- Closes the tail of a robot joint's drive: it clamps the encoder's reader, centres the cable tube's tail bearing and carries the joint's electronics.
- Datum: the joint's axis and the reader's rear face, 86 mm in diameter. From it a ring of 63.97 mm diameter stands out 1.5 mm.
- Behind the datum: a turning code ring, 60 mm in diameter, at 0.5 to 5.5 mm; then a bearing 45 x 55 x 6 at 6 to 12 mm, whose outer ring must float.
- M3 x 20 screws go into threads that begin 8 mm in front of the datum, on a 77 mm circle at 90°, 200° and 340°. They need 6 mm of thread. A 3 mm dowel at 300° stands out 4 mm.
- The rubber cable grip fits a 42 mm hole.
- Board and socket: M3 screws, 6.4 mm engaged, at (±29, ±20).
- The reader's plug, 13 mm wide, stands out at (0, -37.5).
- 80 a year.

Pilot and bearing must share one axis, or the encoder reads the error. So the cap is turned from 6061 bar with both bores cut in one clamping: 64 mm for the reader's ring, 6 mm deep, which also clears the code ring, then 55.02 mm for the bearing.

The bearing's seat is 6.5 mm deep for a 6 mm ring. That half millimetre and the 0.02 mm of play let the outer ring float. A 1.5 mm floor with a 42 mm hole remains for the cable grip. The body is 14 mm thick.

Milling adds the rest. Counterbores leave 6 mm under the three screw heads, so a 20 mm screw has 6 mm left for its thread. The dowel's hole is 3.2 mm, as it only fixes the angle. A 16 mm notch, open to the outside, passes the plug.

Board and socket stand on four bosses 1 mm high with threads of their own, so either comes off without loosening the reader.

The part in build123d (millimetres):

```python
"""Large end cap. Clamps the reader on the brake, metal on metal, and holds the tail bearing and the harness grip. Board and drive socket have bosses and screws of their own.
The datum, the reader's rear face, lies at z = -144.5, and what is behind it lies toward -z."""

import math
from types import SimpleNamespace as Sizes
from build123d import *

SEAM = 1  # gap between two links
AGAINST = (-1, 0, 0)
RIGHT = (0, 1, 0)
CUT = Mode.SUBTRACT
FLIP = Rot(180, 0, 0)
PITCH = {3: 0.5, 4: 0.7, 5: 0.8, 6: 1, 8: 1.25, 10: 1.5, 12: 1.75, 16: 2}
CLEAR = {3: 3.4, 4: 4.5, 5: 5.5, 6: 6.6, 8: 9, 10: 11, 12: 13.5, 16: 18}
COUNTERBORE = {3: 6.5, 4: 8, 6: 11}
PILOT = 0.03  # what a spigot is smaller than its bore
BOND = 0.05  # play of a bonded seat


def sin(degrees):
    return math.sin(math.radians(degrees))


def cos(degrees):
    return math.cos(math.radians(degrees))


def circle_of(d, count, start=None):
    """Points spread evenly round a circle; the first lies half a step from X unless start says otherwise."""
    start = 180 / count if start is None else start
    return [(d / 2 * cos(start + 360 * k / count), d / 2 * sin(start + 360 * k / count)) for k in range(count)]


def turned(*points):
    """A solid of revolution about Z from (radius, z) corners."""
    return Solid.revolve(Face(Wire.make_polygon([(r, 0, z) for r, z in dict.fromkeys(points)])), 360, Axis.Z)


def ring(outer, inner, z0, z1):
    return turned((inner / 2, z0), (outer / 2, z0), (outer / 2, z1), (inner / 2, z1))


def core_d(m):
    return round((m - PITCH[m]) * 20) / 20


def thread_depths(m, engaged):
    """How deep tap and drill go for a screw that engages so far."""
    return engaged + 2 * PITCH[m], engaged + 4 * PITCH[m]


def drilled(d, depth):
    """A blind hole down from z = 0, ending in a 140 degree point."""
    return turned((0, 0), (d / 2, 0), (d / 2, -depth), (0, -depth - d / 2 * sin(20) / cos(20)))


def tapped(m, engaged):
    (tap, drill), core = thread_depths(m, engaged), core_d(m) / 2
    return turned((0, 0), (m / 2, 0), (m / 2, -tap), (core, -tap), (core, -drill), (0, -drill - core * sin(20) / cos(20)))


def at_points(points, z=0, turn=Location()):
    return [Pos(x, y, z) * turn for x, y in points]


def placed(tool, points, z=0, on=Location(), turn=Location()):
    return [tool.moved(on * place) for place in at_points(points, z, turn)]


def grid(xs, ys):
    return [(x, y) for x in xs for y in ys]


def both(value):
    return (-value, value)


def facing(origin, way, x_way=None):
    """A place whose Z points the given way: the seat of a screw, the mouth of a hole, the end of a tube."""
    return Plane(origin, x_dir=x_way, z_dir=way).location


SPIGOT_H = 3
RIM_LOW = 2
HUB_SPIGOT = 2.5
BEARING_W = 7
FLOOR_T = 10
CODE_RING_T = 5
CODE_RING_WALL = 5.5
CODE_GAP = 0.5
READER_T = 2
READER_PLUG_W = 13
READER_DOWEL = 3
READER_DOWEL_IN = 4
RING_SET_L = 5
TUBE_STEP = 0.75
CAP_T, CAP_FLOAT, CAP_BOSS, CAP_BOSS_H, CAP_NOTCH_R, GRIP_NECK = 1.5, 0.5, 7.5, 1, 3, 5  # end cap, and the neck of the grip in which the harness is tied
CAP_M = 3
CAP_SEAT = 6
CAP_ANGLES = (90, 200, 340)
CAP_DOWEL_ANGLE = 300
BOARD_SCREW_L = 8
BOARD_T = 1.6
BOARD_HOLES = grid([4], both(20))
FLAT_DEPTH = 0.8
EARTH_FLAT = 0.5


def drive(**given):
    s = Sizes(**given)
    s.motor = given.get("motor", s)  # the size whose motor, brake and encoder it takes
    s.rim_top = s.out + RIM_LOW + s.rim  # where the driven link lies
    s.top, s.skirt, s.skirt_d = s.rim_top + SPIGOT_H, s.rim_top - SEAM, s.od + 1
    s.hub = s.top - s.out
    s.input = -s.depth - 1
    s.stack0 = -s.depth - s.lead
    s.stack1 = s.stack0 - s.stack
    s.floor = s.stack1 - s.ends - 1.5
    s.back = s.floor - FLOOR_T
    s.brake_back = s.back - s.brake_h
    s.shaft_end = s.brake_back - CODE_GAP - CODE_RING_T
    s.reader = s.shaft_end - CODE_GAP - READER_T
    s.ring_end = s.reader - CODE_GAP - CODE_RING_T
    s.tube_end, s.tube_top, s.out_floor = s.ring_end - CODE_GAP - s.tail[2], s.top - 4, s.out - HUB_SPIGOT - 0.5
    s.cap_back = s.tube_end - CAP_FLOAT - CAP_T
    s.board = s.cap_back - CAP_BOSS_H
    s.mouth, s.way = s.cap_back - GRIP_NECK, s.tube - 2 * s.tube_wall - 1.5  # where the harness enters, and the bore that keeps it off the tube's edges
    s.board_x = s.tube / 2 + 5
    s.tube_body = s.tube + 2 * TUBE_STEP
    s.in_bore, s.shaft_bore, s.hub_seat, s.brake_pilot = s.tube + 8, s.tube_body + 1, s.bearing - 1, s.bearing_od - 3
    s.hub_end, s.flats, s.groove = s.floor - BEARING_W - 1.5, s.hub_seat - 2 * FLAT_DEPTH, s.out + RIM_LOW + 1
    s.ring_d = s.hub_seat + 2 * CODE_RING_WALL
    s.reader_pilot, s.cap_pcd, s.cap_d = s.ring_d + 4, s.ring_d + 17, s.ring_d + 26
    *s.cap_holes, s.cap_dowel = [circle_of(s.cap_pcd, 1, angle)[0] for angle in (*CAP_ANGLES, CAP_DOWEL_ANGLE)]
    s.play = 0.08 if s.body > 100 else PILOT  # of its spigots in the links
    s.dowel_hole = s.dowel + 0.2  # in the link: the pilot centres, the dowel only clocks
    s.lead_at, s.reader_plug = (-round(s.gap / 2 + s.lead_d / 2 + 0.8, 1), 0), (0, -s.ring_d / 2 - 7.5)
    s.flange_holes, s.out_holes, s.rim_holes = circle_of(s.pcd, s.n), circle_of(s.out_pcd, s.out_n), circle_of(s.rim_pcd, s.rim_n)
    s.in_holes, s.motor_holes, s.brake_holes = circle_of(s.in_pcd, 4), circle_of(s.can_pcd, 4), circle_of(s.brake_pcd, 3, 0)
    s.dowel_at, s.clip_at = (s.rim_pcd / 2, 0), (s.tube / 2 + 5.5, 0)
    s.board_holes = [(s.board_x + x, y) for x, y in BOARD_HOLES]
    s.socket_holes = [(-x, y) for x, y in s.board_holes]
    s.earth = facing((0, s.can / 2 - EARTH_FLAT, s.back + FLOOR_T / 2), RIGHT, AGAINST)
    s.motor_set = facing((0, (s.flats - BOND) / 2 + RING_SET_L, s.shaft_end + CODE_RING_T / 2), RIGHT)
    s.output_set = facing((0, s.tube / 2 + RING_SET_L, s.ring_end + CODE_RING_T / 2), RIGHT)
    return s


LARGE = drive(name="Large", size=50, ratio=160, od=214, flange=18, pcd=196, n=16, m=8, length=30, body=176, depth=40, ring=26,
              out=35, out_d=148, out_pilot=90, out_pcd=112, out_n=12, out_m=10, out_l=30, in_d=88, in_pcd=76, in_m=5, in_l=12,
              stator=130, gap=98, stack=42, ends=7, lead=14, lead_d=7, seat=56, bearing=50, bearing_od=65, can=138, can_pcd=157, can_m=6, can_l=16,
              brake_d=116, brake_h=22, brake_pcd=88, brake_m=5, brake_l=30, tube=40, tube_wall=1.5, tail=(45, 55, 6), socket=(34, 31, 13),
              disc=208, rim=12, rim_pcd=192, rim_n=12, rim_m=8, rim_l=25, pilot=172, dowel=6, spokes=12, spoke=4.5, web=(132, 160), corner=3.5)


def lead_notch(s):
    """Room for the motor's leads. They pass outside this cap: the slot stays 6 mm clear of its rim and cuts nothing."""
    with BuildPart(mode=Mode.PRIVATE) as notch:
        with BuildSketch(Plane.XY.offset(s.board)):
            with Locations((s.lead_at[0] - 10, 0)):
                SlotCenterToCenter(20, s.lead_d + 1)
        extrude(amount=s.back - s.board)
    return notch.part


def end_cap_bore(s):
    """From the reader's side: its pilot, the room of the output ring, the seat of the tail bearing and the hole of the grip."""
    c, pilot, bearing, hole = 0.3, s.reader_pilot / 2, s.tail[1] / 2 + 0.01, s.tube / 2 + 1
    room, floor = s.ring_end - CODE_GAP, s.tube_end - CAP_FLOAT
    return [(pilot + c, s.reader), (pilot, s.reader - c), (pilot, room), (bearing + c, room), (bearing, room - c), (bearing, floor), (hole, floor), (hole, s.board)]


def plug_notch(s):
    with BuildSketch(mode=Mode.PRIVATE) as notch:
        with Locations((0, s.reader_plug[1] + 3.5)):
            RectangleRounded(READER_PLUG_W + 3, 30, CAP_NOTCH_R, align=(Align.CENTER, Align.MAX))
    return notch.sketch


s = LARGE

bosses = s.board_holes + s.socket_holes
with BuildPart() as cap:
    add([ring(s.cap_d, 0, s.cap_back, s.reader), *placed(ring(CAP_BOSS, 0, s.board, s.cap_back), bosses)])
    add(ring(s.cap_d, 0, s.board, s.reader), mode=Mode.INTERSECT)
    add([turned((0, s.reader), *end_cap_bore(s), (0, s.board)), lead_notch(s)], mode=CUT)
    extrude(Plane.XY.offset(s.board) * plug_notch(s), amount=s.reader - s.board, mode=CUT)
    add(placed(ring(CLEAR[CAP_M], 0, s.board, s.reader), s.cap_holes), mode=CUT)
    add(placed(ring(COUNTERBORE[CAP_M], 0, s.board, s.reader - CAP_SEAT), s.cap_holes), mode=CUT)
    add(placed(tapped(CAP_M, BOARD_SCREW_L - BOARD_T), bosses, s.board, turn=FLIP), mode=CUT)
    add(placed(drilled(READER_DOWEL + 0.2, READER_DOWEL_IN + 1), [s.cap_dowel], s.reader), mode=CUT)

result = cap.part
```
